Closed compartments of an aluminium boat collect some water, which is let out ashore through screw plugs. We need the threaded seat for such a plug.

Take the outer face of the plating as the datum.
- The plating is 2 mm aluminium sheet with a 22.3 mm hole, and the seat is fixed in it watertight.
- The plug is M16 x 1.5, with 10.5 mm of thread, a 21 mm collar and a sealing ring under it. It goes in from outside.
- Water must run out down to the inner face of the plating.
- The plug's end may not stand above that inner face.
- Outside, a 25 mm tube runs past, its axis 35 mm from the seat's. Keep within 40 mm across.
- The plug is opened often. Fresh water, under less than half a metre of head.
- 1,000 a year.

Two millimetres of sheet holds barely more than one turn of a 1.5 mm pitch, so the thread needs a boss of its own. It is turned from 6061-T6 bar, which can be welded to the plating.

A 22 mm spigot, 2 mm long, centres the boss in its hole and ends flush with the inside, so no rim holds water back. Outside, the head is 28 mm across. It covers the hole by almost 3 mm all round, which gives the weld a land, and it stays well clear of the tube.

The head is 14 mm high, so the M16 x 1.5 thread runs through 16 mm in all. The plug's 10.5 mm engage fully and end below the plating's inner face. The wall round the thread is 3 mm at the spigot and 6 mm at the head. The end face, 16 to 28 mm across, takes the sealing ring. It is cut in a second chucking, after the spigot's side.

The part in FreeCAD (millimetres):

```python
"""Drain boss, drawn upside down: z = 0 is the plating's outer face, and z points outward, which is down in the boat.
Its spigot ends flush with the inside of the plating."""

import FreeCAD as App
import Part
from FreeCAD import Vector

PLATE = 2  # thickness of the plating
DRAIN_L = 16
BOSS_D = 28
BOSS_SPIGOT = 22
GLAND_D = 16  # the plug's thread, major diameter


def turned(*profile):
    """A round piece from its (radius, z) profile."""
    points = [Vector(r, 0, z) for r, z in profile]
    face = Part.Face(Part.makePolygon(points + points[:1]))
    return face.revolve(Vector(0, 0, 0), Vector(0, 0, 1), 360)


high = DRAIN_L - PLATE
deep = PLATE

result = turned((GLAND_D / 2, -deep), (BOSS_SPIGOT / 2 - 0.5, -deep), (BOSS_SPIGOT / 2, 0.5 - deep), (BOSS_SPIGOT / 2, 0),
    (BOSS_D / 2, 0), (BOSS_D / 2, high), (GLAND_D / 2, high))
Part.show(result)
```
